A mobile robot's wheel arm swings on a shoulder bolt that is screwed in from outside the frame. This part is the thread that the bolt screws into. Once the robot is built, nobody can reach behind the frame's web to hold anything.

Distances run outward from the web's outer face, along the pivot axis.
- Web: structural steel, 8 thick, with an 18 mm hole on the axis.
- Support plate with a 25 mm bore for the bolt: from 48 to 56. The thread must be in line with that bore.
- Bolt: 25 mm shoulder with a 1 mm chamfer, then an M16 stud 24 long, whose first 3.5 are relieved to 13. The shoulder must seat square on this part.
- Load: about 8 kN across the axis at the shoulder.
- It stays on the frame for life, through bolt changes.
- 600 a year.

With no access from behind, the thread has to belong to the frame, so I weld it on. S355 matches the web and welds well.

A plain disc parted from bar is enough: 34 across and 20 long. The diameter gives the 25 mm shoulder a full seat with 4.5 to spare all round. The length leaves the stud's last 4 mm in the web's hole; after the 3.5 relief, 16.5 of thread engage, just over one diameter.

8 kN at 20 from the web bends the weld with 160 N m. A 3 mm throat round 34 sees about 160,000/(π x 17² x 3) = 59 MPa.

Welding would pull a finished thread out of line. So the M16 is drilled and tapped afterwards, guided by the support plate's bore. The weld tilts the disc's outer face too, and the shoulder would then bear on one edge and bend the stud. So before the thread is tapped, a 24 mm facing cutter, guided by the same bore and by a pilot in the drilled hole, cleans the seat up square, about 0.3 deep. That covers the 23 mm on which the chamfered shoulder bears. The disc is parted 0.3 longer for this, so that the finished seat lies 20 from the web.

CAD program (FreeCAD, mm):

```python
"""Pivot nut."""

import FreeCAD as App
import Part
from FreeCAD import Vector

PIN_STUD = (16, 24)
PIVOT_NUT = (34, 20)  # welded to the long web, so that the pin is turned from outside

nut = Part.makeCylinder(PIVOT_NUT[0] / 2, PIVOT_NUT[1])
nut = nut.cut(Part.makeCylinder(PIN_STUD[0] / 2, PIVOT_NUT[1]))

result = nut
Part.show(result)
```
